To read a robot joint's output angle, a magnet ring must turn with a thin tube in the middle of the driver board. Depths run rearward from the back of the tube's ball bearing.

- Tube: 10 mm outside, running through.
- Bearing: this part keeps its inner ring (11.6 mm across) from moving back, and may not touch the outer ring.
- Motor shaft: 15 mm bore round the tube, ending at 4.2 mm, turning at up to 3,610 rpm.
- Magnet ring: 12 mm inside, 18 mm outside, 3 mm long, magnetised across its diameter, from 6.9 to 9.9 mm.
- Board: 19 mm hole, from 6.7 to 8.3 mm, with the sensor beside it.
- A fixed cover starts at 10.4 mm.
- Load: only the magnet's own weight and inertia. It must come off for overhaul.
- 500 a year.

Steel under a ring magnetised across its diameter would disturb the field that the sensor reads, so the hub is aluminium, 6061-T6. The load is next to nothing, and the walls can be under 1 mm.

It is one turned sleeve, 9.9 mm long, bored 10.05 mm to be bonded on the tube with a releasable compound. The front neck is 11.8 mm across, chamfered to 11.4 mm at its end, so it meets only the bearing's inner ring. It leaves 1.6 mm of air to the fast shaft round it. A flange 15 mm across and 1 mm thick sets the magnet's depth, and an 11.95 mm pilot behind it centres the ring for bonding. Bore and flange are cut in one chucking. The hub ends flush with the magnet, 0.5 mm short of the cover.

The part in build123d (millimetres):

```python
"""Output encoder hub.

z = 0 is the front end, against the bearing, and the hub runs rearward to z = -9.9: a depth in the brief is -z.
Stations in the code count rearward from the joint's front face; the back of the bearing lies at 60.8.
"""

from collections import namedtuple
from build123d import *

Turned = namedtuple("Turned", "front outside inside chamfers grooves", defaults=((), {}, ()))
EDGE = 0.3
GLUE_PLAY = 0.05
REAR_BEARING = 56.8
OUTPUT_CODE_FRONT = 67.7
B6700 = (10, 15, 4)
OUTPUT_CODE = (12, 18, 3)
OUTPUT_HUB = Turned(REAR_BEARING + B6700[2], [(11.8, OUTPUT_CODE_FRONT - 1), (15, OUTPUT_CODE_FRONT), (OUTPUT_CODE[0] - GLUE_PLAY, OUTPUT_CODE_FRONT + OUTPUT_CODE[2])],
                    [(B6700[0] + GLUE_PLAY, OUTPUT_CODE_FRONT + OUTPUT_CODE[2])])


def rear_of(body):
    return body.outside[-1][1]


def contour(body, side):
    """(radius, z) along the outside (side 1) or the inside (side -1), front to rear, with the standing edges chamfered."""
    steps = body.outside if side > 0 else body.inside
    if not steps:
        return [(0, 0), (0, body.front - rear_of(body))]
    points, start = [], body.front
    for k, (d, end) in enumerate(steps):
        for station, neighbour, way in ((start, k - 1, 1), (end, k + 1, -1)):
            rise = side * (d - steps[neighbour][0]) / 2 if 0 <= neighbour < len(steps) else 1
            size = body.chamfers.get((d, station), min(EDGE, round(rise / 4, 1), round((end - start) / 3, 1)))
            across, along = size if isinstance(size, tuple) else (size, size)
            z = body.front - station
            points += [(d / 2 - side * across, z), (d / 2, z - way * along)][::way] if across > 0 else [(d / 2, z)]
        start = end
    return list(dict.fromkeys((round(r, 6), round(z, 6)) for r, z in points))


def half_section(points):
    with BuildSketch(Plane.XZ) as section:
        with BuildLine():
            Polyline(*points, close=True)
        make_face()
    return section.sketch


def turn(body, behind=0):
    revolve(half_section([(r, z - behind) for r, z in contour(body, 1) + contour(body, -1)[::-1]]), Axis.Z)
    for d, station, width, where in body.grooves:
        z, to = body.front - station, d / 2 + (1.5 if where == "out" else -1.5)
        revolve(half_section([(d / 2, z), (to, z), (to, z - width), (d / 2, z - width)]), Axis.Z, mode=Mode.SUBTRACT)


with BuildPart() as hub:
    turn(OUTPUT_HUB)

result = hub.part
```
